Liquid tank for a spraying drone, lifted out by one hand and refilled while another flies. Datum: the outlet's axis, at the level of the deck on which the tank rests; x across the aircraft, y aft.
- Holds at least 16 litres, 160 N when full.
- Deck opening: x ±166, y -75 to 74, aft corners cut off by 35 mm.
- Above the deck: free from y -75 to 80.
- Below: end guides begin at x ±160, 152 mm down, and close to ±143 at 218 mm down. Only the outlet may go deeper than 236 mm.
- Outlet: mouth 250 mm down, for a screw-on valve with a 40 mm, 4 mm pitch thread.
- Filler: a cap for a 100 mm neck with 6 mm pitch. Bucket filling must miss the hand grip.
- Drains fully; stands crop chemicals and drops.
- 10,000 a year.

A closed, chemical-proof vessel with its own handle is a natural blow moulding. HDPE with a 2.2 mm wall stands the liquids and knocks.

Below the deck a hopper of 326 x 138 mm drops through the opening with at least 3 mm to spare while it is empty, and holds about 8.5 litres. Above it the body widens to 372 x 144 mm and is 157 mm high, for about 7.6 litres more. The 20 mm overhang beyond the opening at each end is the shoulder on which the tank rests.

The hopper's ends taper to match the guides, and its floor falls 14 mm toward the outlet, so little liquid stays behind.

With plain sides, a full tank would bind in the opening. Each flat side would carry about 2 kPa over some 300 x 340 mm and bulge by 6 mm or more, where the opening leaves 6 mm in front and 5 mm aft, and the space just above the deck only 3 mm in front. So the two sides are tied together at two places, 60 mm to either side of the outlet's axis and 40 mm below the deck: hollows 70 mm wide at the wall, which narrow to 21 mm and weld where they meet in the middle. They take about 0.5 of the 16.6 litres and leave 16.1.

The stretches left free are some 160 mm across instead of 300. A thin wall's bulge goes with the span to the power 4/3 and with the cube root of the pressure. It falls to 0.43 x 6, or about 3 mm, in the opening, and to about 2 mm just above the deck, where the pressure is half. That leaves a full tank about 2 mm aft in the opening and 1 mm in front above the deck.

The handle is a hollow bridge over the top. Its window is about 178 x 34 mm, which is tight for thick gloves. The neck sits at one end and tilts outward by 31°, so a bucket pours clear of the grip. Both threads are blown with the body, and the neck is trimmed open afterwards.

The model, in build123d:

```python
"""Tank. The deck lies at z = 500 (REAR_TOP), so the brief's datum is 500 mm above this origin."""

import math
from collections import defaultdict
from functools import cache
from build123d import *

CUT = Mode.SUBTRACT
DRAFT = 1


def both(spots):
    """These spots, and their mirror images left of the centre line."""
    return [*spots, *((-p[0], *p[1:]) for p in reversed(spots) if p[0])]


def rect(x0, x1, y0, y1):
    return [(x0, y0), (x1, y0), (x1, y1), (x0, y1)]


def centred(length, width, x=0, y=0):
    return rect(x - length / 2, x + length / 2, y - width / 2, y + width / 2)


REAR_TOP = 500
WELL_X = 166
WELL_CORNER = 35
TANK_L = 372
TANK_W = 142
TANK_TOP = 657
TANK_FOOT = 268
TANK_WALL = 2.2
NECK_D, NECK_TILT, NECK_MOUTH = 100, 31, (164, 0, 698)
NECK_PITCH = 6
NECK_THREAD_Z = -16
NECK_THREAD_H = 1.8
NECK_TURNS = 2
OUTLET_D = 40
OUTLET_Z = 250
OUTLET_PITCH = 4
OUTLET_THREAD_Z = 253
OUTLET_THREAD_H = 1.4


def tan(degrees):
    return math.tan(math.radians(degrees))


def outline(points, r=0, inset=0, z=0):
    """A sketch through anticlockwise corners (x, y) or (x, y, radius), rounded and drawn in by inset."""
    spots, corners = [Vector(p[0], p[1], z) for p in points], []
    for k, spot in enumerate(spots):
        a, b = (spot - spots[k - 1]).normalized(), (spots[(k + 1) % len(spots)] - spot).normalized()
        turn = math.atan2(a.cross(b).Z, a.dot(b))
        spot += Vector(-a.Y - b.Y, a.X + b.X) * (inset / (1 + a.dot(b)))
        radius = points[k][2] if len(points[k]) > 2 else r
        if radius:
            radius = max(radius - inset * math.copysign(1, turn), 0.4)
            run = radius * math.tan(abs(turn) / 2)
            corners.append((spot - a * run, spot + (b - a).normalized() * (radius / math.cos(turn / 2) - radius), spot + b * run))
        else:
            corners.append((spot,))
    edges = []
    for corner, following in zip(corners, corners[1:] + corners[:1]):
        if len(corner) > 1:
            edges.append(Edge.make_three_point_arc(*corner))
        edges.append(Edge.make_line(corner[-1], following[0]))
    return Face(Wire(edges))


def pad(points, z0, z1, r=0, draft=DRAFT, inset=0, on=Plane.XY, mode=Mode.ADD):
    """A sketch raised or sunk from z0 to z1; it narrows by the draft on the way."""
    sketch = on * outline(points, r, inset, z0)
    if not draft:
        return extrude(sketch, abs(z1 - z0), dir=on.z_dir * math.copysign(1, z1 - z0), mode=mode)
    return loft([sketch, on * outline(points, r, inset + abs(z1 - z0) * tan(draft), z1)], ruled=True, mode=mode)


def turned(profile, on=Plane.XY, mode=Mode.ADD):
    """A profile of (radius, z) revolved about the plane's z axis."""
    return revolve(on * (Plane.XZ * outline(profile)), Axis(on.origin, on.z_dir), mode=mode)


def cones(spots, d, z0, z1, draft=DRAFT, on=Plane.XY):
    height, way = abs(z1 - z0), on.z_dir * math.copysign(1, z1 - z0)
    starts = [Plane(on.from_local_coords((x, y, z0)), on.x_dir, way) for x, y in spots]
    return [Solid.make_cone(d / 2, d / 2 - height * tan(draft), height, s) if draft else Solid.make_cylinder(d / 2, height, s) for s in starts]


def bosses(spots, d, z0, z1, draft=DRAFT, on=Plane.XY):
    add(cones(spots, d, z0, z1, draft, on))


def level(part, z):
    """The edges that lie at height z."""
    return [e for e in part.edges() if all(abs((e @ t).Z - z) < 1e-4 for t in (0, 0.4, 1))]


def creases(part):
    """The edges at which two faces meet at an angle."""
    sides = defaultdict(list)
    for face in part.faces():
        for edge in face.edges():
            sides[edge].append(face.normal_at(edge @ 0.5))
    return [edge for edge, normals in sides.items() if normals[0].dot(normals[-1]) < 0.99]


MIDDLE = [(0, 0)]
ALONG_X = Plane.YZ  # sketch (y, z), depth x
ACROSS = Plane.XZ  # sketch (x, z), depth -y
NECK = Pos(NECK_MOUTH) * Rot(0, NECK_TILT, 0)
THREAD_START = 45
HOPPER_L, HOPPER_W = 2 * WELL_X - 6, TANK_W - 4
HOPPER_FLANK = [(142, TANK_FOOT + 14), (HOPPER_L / 2 + 2, 372)]
HANDLE = [(-182, 620, 0), (-112, 620, 0), (-112, 674), (-96, 691), (52, 691), (66, 674), (66, 620, 0), (120, 620, 0), (120, 676), (66, 715), (-118, 715), (-182, 656)]
HANDLE_FLARE = both([(50, 600), (50, 648, 14), (16, 686, 30), (16, 730)])
PANEL = rect(-152, 152, 524, 612)
TIES = both([(60, REAR_TOP - 40)])  # low enough to keep clear of the step at the deck
TIE_D, TIE_DRAFT = 73, 20  # 4 mm outside the wall; 70 at the wall
TIE_WELD = 3.6  # two walls, squeezed together


@cache
def tank_skin(inset=0, neck=0):
    w, h = HOPPER_L / 2, HOPPER_W / 2
    with BuildPart() as hopper:
        pad(both([(w, -h), (w, h - WELL_CORNER + 2), (w - WELL_CORNER + 2, h)]), TANK_FOOT - 1, REAR_TOP + 30, 18, 0, inset)
        pad(both([(40, TANK_FOOT, 60), (*HOPPER_FLANK[0], 24), (*HOPPER_FLANK[1], 0), (w + 2, 600, 0)]), -TANK_W, TANK_W, draft=0, inset=inset, on=ACROSS, mode=Mode.INTERSECT)
        pad(rect(-h - 1, h + 1, TANK_FOOT - 1, 600), -TANK_L, TANK_L, 26, 0, inset, ALONG_X, Mode.INTERSECT)
    with BuildPart() as handle:
        pad(HANDLE, -TANK_W, TANK_W, 14, 0, inset, ACROSS)
        pad(HANDLE_FLARE, -TANK_L, TANK_L, 0, 0, inset, ALONG_X, Mode.INTERSECT)
        fillet([e for e in creases(handle.part) if e.center().Z > HANDLE[0][1] + 3], 7 - inset)
    with BuildPart() as skin:
        pad(centred(TANK_L, TANK_W + 2), REAR_TOP + inset, TANK_TOP - inset, 24, 0, inset)
        fillet(level(skin, TANK_TOP - inset), 20 - inset)
        fillet(level(skin, REAR_TOP + inset), 7 - inset)
        for face in (1, -1):
            pad(PANEL, face * (TANK_W / 2 + 1 - inset), face * (TANK_W / 2 - 1 - inset), 10, 60, -inset / 4, ACROSS, CUT)
        add([hopper.part, handle.part])
        turned([(0, -120), (NECK_D / 2 + 12 - inset, -120), (NECK_D / 2 - inset, -44), (NECK_D / 2 - inset, neck), (0, neck)], Plane(NECK))
        bosses(MIDDLE, OUTLET_D - 2 * inset, OUTLET_Z - neck, TANK_FOOT + 10, 0)
        fillet([e for e in creases(skin.part) if e.center().Z > 560 and abs(e.center().Y) < h - inset and Plane(NECK).to_local_coords(e @ 0.5).Z < -3], 4 + inset)
        fillet([e for e in creases(skin.part) if abs(e.center().Z - REAR_TOP - inset) < 0.1 or (e @ 0.5 - Vector(0, 0, TANK_FOOT)).length < OUTLET_D / 2 + 1], 3 + inset)
        for face in (1, -1):  # hollows that meet in the middle and tie the flat sides together
            add(cones(TIES, TIE_D + 2 * inset / math.cos(math.radians(TIE_DRAFT)), face * (h + 4), face * (TIE_WELD / 2 - inset), TIE_DRAFT, ACROSS), mode=CUT)
        fillet([e for e in skin.part.edges().filter_by(GeomType.CIRCLE) if abs(abs(e.center().Y) - h + inset) < 0.1 and abs(e.center().Z - TIES[0][1]) < 40], 5 - inset)
    return skin.part


def coarse_thread(d, z, pitch, height, turns, play=0):
    r, foot, crest = d / 2, pitch / 4 + play, pitch / 10 + play
    with BuildPart() as ridge:
        section = ACROSS * outline([(r - 0.5, z - foot), (r + height + play, z - crest), (r + height + play, z + crest), (r - 0.5, z + foot)])
        sweep(section, Edge.make_helix(pitch, pitch * turns, r, (0, 0, z)), is_frenet=True)
    return ridge.part


@cache
def tank_outside():
    with BuildPart() as outside:
        add(tank_skin())
        add(NECK * Rot(0, 0, THREAD_START) * coarse_thread(NECK_D, NECK_THREAD_Z, NECK_PITCH, NECK_THREAD_H, NECK_TURNS))
        add(Rot(0, 0, THREAD_START) * coarse_thread(OUTLET_D, OUTLET_THREAD_Z, OUTLET_PITCH, OUTLET_THREAD_H, NECK_TURNS))
    return outside.part


with BuildPart() as tank:
    add(tank_outside())
    add(tank_skin(TANK_WALL, 1), mode=CUT)

result = tank.part
```
